The last gear of a robot's tool axis, turning a hollow flange that carries a welding torch.

Datum: the rear face of the flange bearing's inner ring; distances run backward.

- The inner ring has a 42 mm bore, a centring recess 46 mm in diameter and 2.5 mm deep, and twelve M4 threads on a 54 mm circle: every second one is for this gear, the others hold the tool flange from the front.
- The driving pinion has 36 teeth of module 1, 20° pressure angle, and lies from 7 to 17 mm. Its axis is 54 mm away, and the ratio is 2 to 1. Its gearbox has an eccentric pilot: turned in its slots, it shifts that axis by up to 0.07 mm either way, to set the mesh to 0.02 mm of backlash.
- A fixed sleeve, 41 mm outside, passes through the middle and keeps grease off the torch hose.
- Bearing and gear go in together from the front, through a 76 mm hole.
- Torque is 14 N m rated and 40 N m peak, at up to 500°/s. Backlash shows directly at the weld, so it must be very small.
- Greased and enclosed.
- Yearly need: 200.

Ratio and centre distance give 72 teeth of module 1. The tips then measure 74 mm, which just passes the 76 mm hole.

Accuracy matters more than hardness here. I turn the blank from 42CrMo4 that is already quenched and tempered, and hob the teeth last, so no heat treatment moves them. At 40 N m the tooth force is 40 / 0.036 = 1,110 N. On a 10 mm face that is about 260 MPa at the root, which tempered steel bears. Each tooth is thinned by only 0.01 mm for backlash.

A 66 mm hub sets the teeth 7 mm behind the bearing. It is smaller than the 69.5 mm root circle, so the hob runs out freely. A 2 mm spigot, 0.04 mm under the recess, centres the gear.

Six M4 screws, sunk 4.5 mm from behind, hold it by friction. The 42 mm bore leaves a narrow gap to the sleeve, which keeps the grease in.

CAD program (build123d, mm):

```python
"""Ring gear. Its rear face is on z = 0 and z runs forward; the bearing's rear face, the brief's datum, is at z = 17."""

import math
from collections import namedtuple
from build123d import *

CUT = Mode.SUBTRACT
ASIDE = Mode.PRIVATE
MIDDLE = ((0, 0),)


def ring(pcd, count, start=0, centre=(0, 0)):
    """Places on a bolt circle."""
    turns = [math.radians(start + 360 * k / count) for k in range(count)]
    return tuple((centre[0] + pcd / 2 * math.cos(t), centre[1] + pcd / 2 * math.sin(t)) for t in turns)


def oblong(u0, u1, v0, v1, r=0):
    return ((u0, v0, r), (u1, v0, r), (u1, v1, r), (u0, v1, r))


Gear = namedtuple("Gear", "module teeth width thin")  # thin: what comes off a tooth for backlash
Bolts = namedtuple("Bolts", "places m length")


def sign(way):
    return 1 if way[0] == "+" else -1


PLAY = 0.04  # a spigot is so much under its H7 seat
CLEAR = {3: 3.4, 4: 4.5, 5: 5.5, 6: 6.6, 8: 9, 10: 11, 12: 13.5, 16: 17.5}  # ISO 273 medium
SINK = {3: 6.5, 4: 8, 5: 10, 6: 11, 8: 15, 10: 18, 12: 20}  # DIN 974 counterbores
WASHER = {8: (8.4, 16, 1.6), 10: (10.5, 20, 2)}  # ISO 7089
GEAR_6 = Gear(1, 72, 10, 0.01)
FLANGE_BEARING = (42, 70, 100, 15)  # bore, raceway, outside, width
RING_GEAR_BOLTS = Bolts(ring(54, 6), 4, 20)
INNER_PILOT = 46
RING_GEAR_HUB = (66, 17)
AXES = {"X": Vector(1, 0, 0), "Y": Vector(0, 1, 0), "Z": Vector(0, 0, 1)}


def point(axis, level, u=0, v=0):
    return Vector({"X": (level, u, v), "Y": (u, level, v), "Z": (u, v, level)}[axis])


def spots(way, level, places=MIDDLE, centre=(0, 0)):
    """Locations on the face that looks that way, their z pointing out of it."""
    axis = way[1]
    side = AXES["Y" if axis == "X" else "X"]
    return [Plane(point(axis, level, u + centre[0], v + centre[1]), side, AXES[axis] * sign(way)).location for u, v in places]


def outline(corners):
    """A sketch of straight lines with rounded corners."""
    tips, turns = [Vector(c[0], c[1]) for c in corners], []
    for k, (tip, corner) in enumerate(zip(tips, corners)):
        radius = corner[2] if len(corner) > 2 else 0
        back, on = (tips[k - 1] - tip).normalized(), (tips[(k + 1) % len(tips)] - tip).normalized()
        half = math.radians(back.get_angle(on)) / 2
        if radius and half < 1.57:
            run = radius / math.tan(half)
            turns.append((tip + back * run, tip + (back + on).normalized() * (radius / math.sin(half) - radius), tip + on * run))
        else:
            turns.append((tip,))
    edges = []
    for turn, following in zip(turns, turns[1:] + turns[:1]):
        if len(turn) == 3:
            edges.append(Edge.make_three_point_arc(*turn))
        edges.append(Edge.make_line(turn[-1], following[0]))
    return Face(Wire(edges))


def turned(axis, profile, centre=(0, 0), mode=Mode.ADD):
    """Revolves a profile about an axis."""
    origin, radial = point(axis, 0, *centre), Vector(0, 0, -1) if axis != "Z" else AXES["X"]
    plane = Plane(origin, radial, radial.cross(AXES[axis]))
    return revolve(plane * outline(profile), Axis(origin, AXES[axis]), mode=mode)


def bore_out(way, level, places, profile, centre=(0, 0)):
    cutter = turned("Z", profile, mode=ASIDE).solid()
    add([place * cutter for place in spots(way, level, places, centre)], mode=CUT)


def drilled(way, level, places, d, depth, centre=(0, 0)):
    bore_out(way, level, places, oblong(0, d / 2, -depth, 0), centre)


def counterbored(way, level, places, m, depth, sunk, centre=(0, 0), washer=False):
    r = (WASHER[m][1] + 1 if washer else SINK[m]) / 2
    bore_out(way, level, places, ((0, 0), (r, 0), (r, -sunk), (CLEAR[m] / 2, -sunk), (CLEAR[m] / 2, -depth), (0, -depth)), centre)


def toothed(gear, start):
    """Extrudes a 20 degree involute spur gear with a tooth on its x axis."""
    pitch = gear.module * gear.teeth / 2
    base, tip, root = pitch * math.cos(math.radians(20)), pitch + gear.module, pitch - 1.25 * gear.module
    foot = max(base, root)

    def involute(r):
        angle = math.acos(min(base / r, 1))
        return math.tan(angle) - angle

    def flank(k, side, r):
        turn = 2 * math.pi * k / gear.teeth + side * ((math.pi * gear.module / 2 - gear.thin) / (2 * pitch) + involute(pitch) - involute(r))
        return Vector(r * math.cos(turn), r * math.sin(turn), start)

    edges = []
    for k in range(gear.teeth):
        for side in (-1, 1):
            edges.append(Edge.make_three_point_arc(*(flank(k, side, r) for r in (foot, pitch, tip))))
            if foot > root:
                edges.append(Edge.make_line(flank(k, side, root), flank(k, side, foot)))
        edges += [Edge.make_line(flank(k, -1, tip), flank(k, 1, tip)), Edge.make_line(flank(k, 1, root), flank(k + 1, -1, root))]
    extrude(Face(Wire(edges)), amount=gear.width, dir=AXES["Z"])


hub, length = RING_GEAR_HUB
pilot = (INNER_PILOT - PLAY) / 2
with BuildPart() as gear:
    toothed(GEAR_6, 0)
    turned("Z", ((0, 0), (hub / 2, 0), (hub / 2, length), (pilot, length), (pilot, length + 1.6), (pilot - 0.4, length + 2), (0, length + 2)))
    drilled("-Z", 0, MIDDLE, FLANGE_BEARING[0], length + 2)
    counterbored("-Z", 0, RING_GEAR_BOLTS.places, 4, length, 4.5)

result = gear.part
```
